Between the iron cap of an insulator and its glass disc lies a soft seat, which is the part wanted here. The cap's rim is a flat ring from 63.6 to 72.1 mm across, facing an equally flat area of glass. During assembly the disc is vibrated down through wet mortar until this part stops it, 2 mm from the rim, and that sets the insulator's length. Iron and glass must stay at least 1 mm apart afterwards. Mortar fills the space inside it; rain and frost reach it from outside for decades. The yearly need is 1,000,000.

Rain reaches this joint, and a material that soaked it up would swell and freeze against the glass. I use felt saturated with bitumen, which draws hardly any water and yields enough to spread the contact.

A flat ring is all the job needs, so it is cut from 2 mm sheet with a steel-rule die and the stock sets the gap directly. Its 64 mm bore and 72 mm outside keep it on the flat of the rim, clear of the rounded edges. The web is then 4 mm wide, enough to cut and handle without tearing.

The part in build123d (millimetres):

```python
"""Rim cushion."""

from build123d import *

CUSHION_ID, CUSHION_OD, CUSHION_T = 64, 72, 2

with BuildPart() as cushion:
    with BuildSketch():
        Circle(CUSHION_OD / 2)
        Circle(CUSHION_ID / 2, mode=Mode.SUBTRACT)
    extrude(amount=CUSHION_T)

result = cushion.part
```
